Three mortise locks slide into a steel door leaf from its edge. They need a clear space in the mineral wool, and a protective plate in front of them needs walls to be welded to.

- x from the locks' centre line toward the hinges, y up from the leaf's middle, depth from the outer face.
- Lock cases: depth 40 to 60, back at x 32, between y −254 and 331. They enter from −x.
- The outer skin's back is at depth 17.5; weld to it.
- Room: x −56 to 46, depth to 82.
- From the room side come: 8 mm square spindle at (0, −124) and M4 screws at x ±19; 8 mm square at (0, 40); 24 mm wide key at (0, 286) and M4 screws 22 mm above and below; euro cylinder 33 x 17 mm, y −200.5 to −233.5; M6 screws with 10 mm heads at (±19, −215).
- Quantity: 2,000 a year.

A tray does both jobs: a floor behind the locks and three walls that reach forward to the skin. The fourth side, toward the leaf's edge, stays open for the locks.

It is 1.5 mm DC01, laser-cut, folded on the brake and powder-coated with the leaf. The walls are 52.5 mm deep, so the floor's back lies at depth 70 mm, and its front 8.5 mm behind the cases. The tray spans y −294 to 376 and x −55 to 45, which leaves 11.5 mm between the cases' backs and the end wall. The two corners are notched, so that the walls fold up without meeting.

The floor's holes clear what comes from the room: a 20 x 36 mm slot round the cylinder, 11 mm for the M6 heads, 28 mm for the key, 13 mm for the night bolt's square, 20 mm for the spindle and 5 mm for the M4 screws.

The part in CadQuery (millimetres):

```python
"""Lock pocket. A tray over the locks, open toward the leaf's edge.

X and Y are the brief's. Z = 0 is the floor's back, at depth 70, and Z runs toward the outer face.
"""

import cadquery as cq

LEAF_T = 100
MDF = 16
SHEET = 1.5
BEND_R = 3
SKIN_BACK = MDF + SHEET
BACKSET = 80
CENTRES = 85
SCREW_X = 19
EURO_D = 17
EURO_H = 33
LEVER_H = -124
NIGHT_H = 40
KEY_H = 286
BOSS_DROP = 6
KEY_SCREW = 22
CYLINDER_H = LEVER_H - CENTRES
BOSS_H = CYLINDER_H - BOSS_DROP
ZONE = (LEVER_H - 170, KEY_H + 90)  # the lock zone
POCKET_IN = 25
POCKET_OUT = 125
POCKET_BACK = 70
SCREWS, KEY_SCREWS = [(-SCREW_X, 0), (SCREW_X, 0)], [(0, -KEY_SCREW), (0, KEY_SCREW)]
HOLES = [(0, LEVER_H, 20), (0, KEY_H, 28), *((x, KEY_H + y, 5) for x, y in KEY_SCREWS)]  # across, height, diameter
POCKET_HOLES = [*HOLES, (0, NIGHT_H, 13), *((x, h, d) for x, _ in SCREWS for h, d in ((BOSS_H, 11), (LEVER_H, 5)))]
SLOT_H, SLOT = CYLINDER_H - (EURO_H - EURO_D) / 2, (EURO_D + 3, EURO_H + 3)  # passes the cylinder


def block(x0, x1, y0, y1, z0, z1):
    return cq.Workplane("XY", origin=(x0, y0, z0)).box(x1 - x0, y1 - y0, z1 - z0, centered=False)


deep, bend, x0, x1 = POCKET_BACK - SKIN_BACK, BEND_R + SHEET, POCKET_IN - BACKSET, POCKET_OUT - BACKSET

# floor with the top and bottom walls
end = x1 - bend - 2
channel = block(x0, end, *ZONE, 0, deep).edges("|X and <Z").fillet(bend)
channel = channel.cut(
    block(x0, end, ZONE[0] + SHEET, ZONE[1] - SHEET, SHEET, deep).edges("|X and <Z").fillet(BEND_R)
)

# floor with the side wall
low, high = ZONE[0] + bend + 2, ZONE[1] - bend - 2
side = block(0, x1, low, high, 0, deep).edges("|Y and >X and <Z").fillet(bend)
side = side.cut(
    block(0, x1 - SHEET, low, high, SHEET, deep).edges("|Y and >X and <Z").fillet(BEND_R)
)

piece = channel.union(side)
piece = piece.cut(
    cq.Workplane("XY", origin=(0, SLOT_H, 0)).slot2D(SLOT[1], SLOT[0], 90).extrude(LEAF_T, both=True)
)
for x, h, d in POCKET_HOLES:
    piece = piece.cut(cq.Workplane("XY", origin=(x, h, 0)).circle(d / 2).extrude(LEAF_T, both=True))

result = piece
```
